- Stands loose on the table beside a 12 V machine and holds its power socket, fuse and stop switch.
- At one end: a socket with M8 thread (nut 13 across flats, 4 high) and a fuse holder with M12 thread (nut 15 across flats, 4 high), which reaches 28 mm inward and is 9 mm thick there.
- At the other end: a cable gland, M12, same nut size as the fuse holder.
- These three are tightened from outside, where no spanner reaches their nuts.
- On top: a 4 mm lid with two M3 screws. The switch in its middle hangs 20 mm below the lid's underside, on a ring nut 20 across.
- A palm may strike the switch with 100 N, straight down.
- The lid comes off now and then for wiring.
- Quantity: one a year.

The nuts decide this box. I print it in PETG, standing on its floor, because printing gives hexagon pockets and thick ends without tooling for a single piece.

Both ends are 8 mm thick. The inner 4 mm holds each nut in a hexagon with 0.2 mm of play; the outer 4 mm is the wall that the fitting clamps. The same thickness takes a 4 mm threaded insert for each lid screw, with 2 mm of plastic either side.

Outside, the box is 80 × 48 × 40 mm. All ports lie 14 mm up, so the fuse holder's top is at 18.5 mm, and the switch ends at 20 mm. Socket and fuse holder sit 21 mm apart, which leaves about 4.6 mm between their nut pockets.

Side walls and floor are 2.4 mm. The palm's load goes down through the ends and walls to the table.

CAD program (FreeCAD, mm):

```python
"""Stop box. Its thick ends hold the nuts of socket, fuse holder and gland against turning."""

import math

import FreeCAD as App
import Part
from FreeCAD import Vector

PLAY = 0.2  # on the ports' diameters and across the nut pockets' flats
INSERT_D = 4
INSERT_HOLE_DEPTH = 6
NUTS = {2: (4, 1.6), 3: (5.5, 2.4), 4: (7, 3.2), 8: (13, 4), 12: (15, 4)}  # ISO 4032, M8 to ISO 4035, M12 a panel nut: across flats, height
STOP_BOX = (80, 48, 40)
STOP_WALL = 2.4
STOP_END = 8
STOP_SCREW_PITCH, STOP_PORT_Z = STOP_BOX[0] - STOP_END, 14
STOP_PORTS = {"jack": (-1, -11, 8), "fuse": (-1, 10, 12), "gland": (1, 0, 12)}  # which end, y, thread; the jack is a 5.5 x 2.1 socket

length, width, height = STOP_BOX
box = Part.makeBox(length, width, height, Vector(-length / 2, -width / 2, 0))
box = box.makeFillet(3, [e for e in box.Edges if e.BoundBox.ZLength > height / 2])

inner_length, inner_width = length - 2 * STOP_END, width - 2 * STOP_WALL
box = box.cut(Part.makeBox(inner_length, inner_width, height, Vector(-inner_length / 2, -inner_width / 2, STOP_WALL)))

for end, y, thread in STOP_PORTS.values():
    inner = Vector(end * (length / 2 - STOP_END), y, STOP_PORT_Z)
    box = box.cut(Part.makeCylinder((thread + PLAY) / 2, STOP_END, inner, Vector(end, 0, 0)))
    across_flats, nut_height = NUTS[thread]
    corner_radius = (across_flats + PLAY) / 2 / math.cos(math.pi / 6)
    corners = [
        inner + Vector(0, corner_radius * math.cos(i * math.pi / 3), corner_radius * math.sin(i * math.pi / 3))
        for i in range(6)
    ]
    hexagon = Part.Face(Part.makePolygon(corners + corners[:1]))
    box = box.cut(hexagon.extrude(Vector(end * nut_height, 0, 0)))

for x in (-STOP_SCREW_PITCH / 2, STOP_SCREW_PITCH / 2):
    box = box.cut(Part.makeCylinder(INSERT_D / 2, INSERT_HOLE_DEPTH, Vector(x, 0, height), Vector(0, 0, -1)))

result = box
Part.show(result)
```
